In each rotor motor of a spraying drone, one fixed piece holds the wound stator outside and the shaft's two bearings inside. From its mounting face as datum, it bolts down with four M5 screws on a 57 mm circle; the stator has a 76 mm bore and sits from 17 to 50 mm up, its windings hang down to 13.5 mm outside 83 mm diameter, and the two 25 × 37 × 7 mm bearings lie flush with the mounting face and with a plane 46 mm up, where the turning hub begins. The rotor pulls up to 226 N along the axis, away from the mounting face in some motors and toward it in others, with 18 N m of peak torque; cooling air carries dust and damp, and 400,000 pieces are needed yearly.

Two concentric tubes on one floor do the job: a bearing tube inside, a stator seat outside. At 400,000 a year I die-cast that in A380, which also draws heat from the stator, and turn only the foot, the bearing seats and the stator's seat, so that they run true to each other.

Each bearing sits in a 7 mm deep pocket against a shoulder left by the 34 mm bore between them. Axial pull in either direction therefore ends on metal, not on a press fit.

The stator rests on a ledge at 17 mm and is bonded over 29 mm of height. Peak torque is 18 N m / 0.038 m = 474 N, under 0.1 MPa in the bond. Below the ledge the body stays within 81 mm and clears the windings.

Four 4 mm ribs tie the tubes together. The screw holes lie between them in the 4 mm floor, where a driver reaches from above.

The part in build123d (millimetres):

```python
"""Stator carrier."""

import math
from collections import namedtuple
from build123d import *

ADD = Mode.ADD
CUT = Mode.SUBTRACT
HERE = Location()
PITCH = {2: 0.4, 2.5: 0.45, 3: 0.5, 4: 0.7, 5: 0.8, 6: 1, 8: 1.25, 33: 2}
Bore = namedtuple("Bore", "at along d depth kind blind sink", defaults=("drill", False, 0))  # kind: drill, tap, ream or face; sink: countersink


def sin(degrees):
    return math.sin(math.radians(degrees))


def cos(degrees):
    return math.cos(math.radians(degrees))


def tan(degrees):
    return math.tan(math.radians(degrees))


def polar(r, count, first=0):
    return [(r * cos(first + 360 * k / count), r * sin(first + 360 * k / count)) for k in range(count)]


def around(count, first=0):
    return [Rot(0, 0, first + 360 * k / count) for k in range(count)]


def facing(at, z_dir):
    return Plane(at, z_dir=z_dir).location


MOTOR_HOLES = polar(28.5, 4, 45)
BEARING_D = 37
BEARING_W = 7
CARRIER_H, CARRIER_FLOOR = 46, 4
STATOR_BORE = 76
STATOR_Z = 17


def outline(corners):
    """A sketch through corners (x, y) or (x, y, radius)."""
    spots = [Vector(c[0], c[1]) for c in corners]
    turns = []
    for before, here, after, corner in zip(spots[-1:] + spots, spots, spots[1:] + spots, corners):
        if len(corner) < 3 or not corner[2]:
            turns.append([here])
            continue
        a, b = (before - here).normalized(), (after - here).normalized()
        half = a.get_angle(b) / 2
        turns.append([here + a * corner[2] / tan(half), here + (a + b).normalized() * corner[2] * (1 / sin(half) - 1), here + b * corner[2] / tan(half)])
    edges = []
    for turn, following in zip(turns, turns[1:] + turns):
        if len(turn) == 3:
            edges.append(Edge.make_three_point_arc(*turn))
        if (following[0] - turn[-1]).length > 1e-6:
            edges.append(Edge.make_line(turn[-1], following[0]))
    face = Face(Wire(edges))
    return face if face.normal_at().Z > 0 else outline(corners[::-1])


def span(x0, x1, y0, y1, r=0):
    return [(x0, y0, r), (x1, y0, r), (x1, y1, r), (x0, y1, r)]


def spot(axis, u, v, w):
    """Sketches across X are drawn in (y, z), across Y in (x, z), across Z in (x, y); w runs along the axis."""
    return Vector({"X": (w, u, v), "Y": (u, w, v), "Z": (u, v, w)}[axis])


def pattern(solid, at, mode):
    add([place * solid for place in (at if isinstance(at, list) else [at])], mode=mode)


def prism(corners, start, end, draft=0, axis="Z"):
    """A sketch at start, extruded to end; with draft it narrows on the way."""
    plane = Plane(spot(axis, 0, 0, start), x_dir=spot(axis, 1, 0, 0), z_dir=spot(axis, 0, 0, end - start))
    up = plane.y_dir.dot(spot(axis, 0, 1, 0))
    sketch = outline([(u, up * v, *r) for u, v, *r in corners])
    return plane * extrude(sketch, abs(end - start), taper=draft, mode=Mode.PRIVATE).solid()


def pad(corners, start, end, draft=0, axis="Z", mode=ADD, at=HERE):
    pattern(prism(corners, start, end, draft, axis), at, mode)


def ring(profile, mode=ADD, at=HERE):
    """A profile (radius, z) revolved about Z."""
    pattern(revolve(Plane.XZ * outline(profile), Axis.Z, mode=Mode.PRIVATE).solid(), at, mode)


def drilled_depth(bore):
    """Length of the full diameter; a blind thread has three pitches of plain hole under it."""
    return bore.depth + (3 * PITCH[bore.d] if bore.blind and bore.kind == "tap" else 0)


def drill(bores):
    tools = []
    for bore in bores:
        r = bore.d / 2
        core = r - PITCH[bore.d] / 2 if bore.kind == "tap" else r
        mouth = [(bore.sink / 2 + 0.5, -0.5), (r, bore.sink / 2 - r)] if bore.sink else [(r, -0.5)]
        profile = [(0, -0.5), *mouth, (r, bore.depth)]
        if bore.blind and bore.kind == "tap":
            profile += [(core, bore.depth), (core, drilled_depth(bore))]
        profile.append((0, drilled_depth(bore) + bore.blind * core / tan(59)))
        tools.append(facing(bore.at, bore.along) * revolve(Plane.XZ * outline(profile), Axis.Z, mode=Mode.PRIVATE).solid())
    add(tools, mode=CUT)


SEAT_R = BEARING_D / 2 - 0.01  # N7
CARRIER_BORE = [(SEAT_R + 0.5, 0), (SEAT_R, 0.5), (SEAT_R, BEARING_W), (17, BEARING_W), (17, CARRIER_H - BEARING_W),
                (SEAT_R, CARRIER_H - BEARING_W), (SEAT_R, CARRIER_H - 0.5), (SEAT_R + 0.5, CARRIER_H)]
CARRIER_R = STATOR_BORE / 2 - 0.02
CARRIER_BORES = [Bore((x, y, 0), (0, 0, 1), 5.5, CARRIER_FLOOR) for x, y in MOTOR_HOLES]
raw = False

with BuildPart() as carrier:
    ring([(16.6, -0.5), (40.3, -0.5), (39.8, STATOR_Z + 0.4), (38.9, STATOR_Z + 0.4), (38.4, CARRIER_H), (35.6, CARRIER_H), (34.6, CARRIER_FLOOR, 1),
          (22.4, CARRIER_FLOOR, 1), (21.4, CARRIER_H), (16.6, CARRIER_H), (16, CARRIER_H / 2)])
    pad(span(20, 37, -2, 2), CARRIER_FLOOR, CARRIER_H - 6, 1.2, at=around(4))
    if not raw:
        ring([(0, -1), (45, -1), (45, 0), *CARRIER_BORE, (0, CARRIER_H)], CUT)
        ring([(45, STATOR_Z), (CARRIER_R, STATOR_Z), (CARRIER_R, CARRIER_H - 0.5), (CARRIER_R - 0.5, CARRIER_H), (45, CARRIER_H)], CUT)
        drill(CARRIER_BORES)

result = carrier.part
```
